- Front cover of a lab mixer that holds its controls at a 20° slope.
- Datum: a point on the face midway between the two knobs; x across, y up the slope, depth square to the face, mm.
- Display board: top at depth 10.5, 124 x 58, centred at y = 19; screws at (±56, 18), (±19, 2).
- Encoders: 7 mm bushes at (±38, 0). Key cap: 10 mm, at (0, 12).
- Readouts: behind a 130 x 23 x 1 pane at y = 36.5.
- Printed film over the face: 152 wide, 0.25 thick, from y = -28.5 to 50; its front edge is bowed forward at an 860 radius, with y = -28.5 at the middle.
- Sheet pan below: tabs parallel to the face, for 2.9 mm tapping screws, at (±71.5, -13.1) depth 14.3 and (±71.5, 33.9) depth 31.4.
- Back and bottom are closed by neighbours: the housing's upright front, 64.5 behind the datum measured level, and the level pan, with its underside 23.5 straight below the datum.
- A hand leans on it with 100 N; wiped with 70% ethanol.
- 600 a year, plus two sister models.

Sister models share this part, so an injection mould pays, and it gives the sloped face, bosses and recesses in one piece. ABS is tough enough for a leaning hand.

The shell is drawn from its mould square to the face. With bottom and back open, it needs no slides. Walls are 2.5 mm with 1° of draft, and inside corners between them have a 1.25 mm radius. It is 166 mm wide at the face.

Eight bosses, 6.5 mm across at their ends, reach down to the board and to the pan's tabs. The four for the pan are long and would leave sink marks, so they are cored from the face by 4.4 mm wells. The film covers these.

The film lies in a recess of its own thickness, so its edge can't be picked up in wiping. The pane sits 1 mm deeper. The bushes get 8 mm holes, and the key an 18 mm one so that the film can flex over it.

The model, in CadQuery:

```python
"""Console. Shell that is drawn from its mould square to the face."""

import cadquery as cq
from math import cos, radians, sin, tan

FOOT_H = 8
SLOPE, FACE_Y, FACE_Z = 20, -260.5, 29.5
FACE = cq.Location((0, FACE_Y, FACE_Z), (SLOPE, 0, 0))
CONSOLE_W, CONSOLE_FRONT, CONSOLE_PEAK, CONSOLE_BACK, CONSOLE_BOTTOM = 166, -291, -206.5, -197, 6
LEDGE_Z, PEAK_LEAN, CONSOLE_R, ROOT_R, BOW_R, WALL, DRAFT = 41.5, 25, 2.5, 0.7, 860, 2.5, 1
COVE_R = WALL / 2  # inside corners between the walls
OVERLAY_W, OVERLAY_FRONT, OVERLAY_BACK, OVERLAY_T, OVERLAY_GAP = 152, -28.5, 50, 0.25, 0.3
WINDOW_W, WINDOW_L, WINDOW_V, PANE_LAP, PANE_T = 126, 19, 36.5, 2, 1
KNOBS = [(-38, 0), (38, 0)]
KEY = (0, 12)
KEY_HOLE = 18
ENCODER_BUSH_D = 7
KNOB_HOLE = ENCODER_BUSH_D + 1
PANE = (WINDOW_W + 2 * PANE_LAP, WINDOW_L + 2 * PANE_LAP)
BOSS_D, PILOT, BOSS_WELL, BOSS_GRIP = 6.5, 2.3, 4.4, 10  # for 2.9 tapping screws
PAN_W = 159
PAN_R = 2
TAB_W = 16
TAB_HOLE = 10
TAB_ROOTS = (-278, -228)
TAB_X = PAN_W / 2 - TAB_W / 2
TABS = [(x, y) for y in TAB_ROOTS for x in (-TAB_X, TAB_X)]
TAB_SEATS = [
    cq.Location((x, y, FOOT_H + PAN_R), (SLOPE, 0, 0)) * cq.Location((0, TAB_HOLE, -PAN_R)) for x, y in TABS
]
DISPLAY_DEPTH = 10.5
DISPLAY_HOLES = [(-56, 18), (-19, 2), (19, 2), (56, 18)]


def in_face(body):
    """A body of the product in the coordinates of the console's face."""
    return body.newObject([body.val().moved(FACE.inverse)])


def console_form(inside=False):
    """The console's outer form, or the room in it, which runs out past the open bottom and back."""
    wall, past = (WALL, 5) if inside else (0, 0)
    nose, peak = [(y, FACE_Z + (y - FACE_Y) * tan(radians(SLOPE))) for y in (CONSOLE_FRONT - 10, CONSOLE_PEAK)]
    step = (CONSOLE_PEAK + (peak[1] - LEDGE_Z) * tan(radians(PEAK_LEAN)), LEDGE_Z)
    cove = COVE_R * tan(radians((90 - PEAK_LEAN) / 2))  # from the step's corner to the ends of its arc
    section = (
        cq.Workplane("YZ")
        .moveTo(nose[0], -20)
        .lineTo(CONSOLE_BACK + 20, -20)
        .lineTo(CONSOLE_BACK + 20, LEDGE_Z)
        .lineTo(step[0] + cove, LEDGE_Z)
        .tangentArcPoint(
            (step[0] - cove * sin(radians(PEAK_LEAN)), LEDGE_Z + cove * cos(radians(PEAK_LEAN))), relative=False
        )
        .lineTo(*peak)
        .lineTo(*nose)
        .close()
    )
    if inside:
        section = section.offset2D(-wall, "intersection")

    half, lean = CONSOLE_W / 2 - wall, 100 * tan(radians(DRAFT))
    sides = (
        cq.Workplane("XZ")
        .polyline([(-half - lean, -100), (half + lean, -100), (half - lean, 100), (-half + lean, 100)])
        .close()
        .extrude(CONSOLE_W, both=True)
    )
    bow = (
        cq.Workplane("XY", origin=(0, CONSOLE_FRONT + BOW_R, 0))
        .circle(BOW_R - wall)
        .extrude(CONSOLE_W, both=True)
    )
    form = in_face(section.extrude(CONSOLE_W, both=True)).intersect(sides).intersect(in_face(bow))
    if inside:
        form = form.edges().fillet(COVE_R)
    else:
        front_sides = form.faces("<Y").edges("<X or >X")
        form = form.faces(">Z").edges().add(front_sides).fillet(CONSOLE_R)

    kept = (
        cq.Workplane("XY")
        .box(2 * CONSOLE_W, 200, 100, centered=(True, False, False))
        .translate((0, CONSOLE_BACK + past - 200, CONSOLE_BOTTOM - past))
    )
    return form.intersect(in_face(kept))


def pan_bosses():
    """Where the console's long bosses meet the pan's tabs."""
    return [(FACE.inverse * seat).toTuple()[0] for seat in TAB_SEATS]


def boss_wells():
    """The pan bosses are cored from the face, under the overlay"""
    return [
        cq.Solid.makeCone(
            BOSS_WELL / 2, BOSS_WELL / 2 - 0.25, -z - BOSS_GRIP, cq.Vector(x, y, 0), cq.Vector(0, 0, -1)
        )
        for x, y, z in pan_bosses()
    ]


def overlay_pocket(gap=0):
    """Its front edge follows the console's bow."""
    bow = cq.Workplane("XY", origin=(0, OVERLAY_FRONT + BOW_R, 0)).circle(BOW_R + gap).extrude(-OVERLAY_T)
    return (
        cq.Workplane("XY", origin=(0, OVERLAY_BACK + gap - OVERLAY_W / 2, 0))
        .rect(OVERLAY_W + 2 * gap, OVERLAY_W)
        .extrude(-OVERLAY_T)
        .intersect(bow)
        .edges("|Z")
        .fillet(1)
    )


console = console_form().cut(console_form(inside=True))
for x, y, z in [(*p, -DISPLAY_DEPTH) for p in DISPLAY_HOLES] + pan_bosses():
    height = -z - WALL / 2
    boss = cq.Solid.makeCone(
        BOSS_D / 2, BOSS_D / 2 + height * tan(radians(DRAFT * 0.75)), height, cq.Vector(x, y, z)
    )
    pilot = cq.Solid.makeCone(
        PILOT / 2 + 0.06, PILOT / 2 - 0.06, min(BOSS_GRIP, -z - WALL + 0.6), cq.Vector(x, y, z)
    )
    console = console.union(cq.Workplane(obj=boss)).cut(cq.Workplane(obj=pilot))

console = (
    console.edges("%CIRCLE")
    .filter(lambda e: abs(e.Center().z + WALL) < 0.01 and BOSS_D / 2 < e.radius() < BOSS_D)
    .fillet(ROOT_R)
)
for well in boss_wells():
    console = console.cut(cq.Workplane(obj=well))

console = (
    console.cut(overlay_pocket(OVERLAY_GAP))
    .copyWorkplane(cq.Workplane("XY"))
    .pushPoints([(0, WINDOW_V)])
    .rect(PANE[0] + 2 * OVERLAY_GAP, PANE[1] + 2 * OVERLAY_GAP)
    .cutBlind(-(OVERLAY_T + PANE_T))
    .pushPoints([(0, WINDOW_V)])
    .rect(WINDOW_W - PANE_LAP, WINDOW_L - PANE_LAP)
    .cutBlind(-WALL)
    .pushPoints(KNOBS)
    .hole(KNOB_HOLE, WALL)
    .pushPoints([KEY])
    .hole(KEY_HOLE, WALL)
)

result = console
```
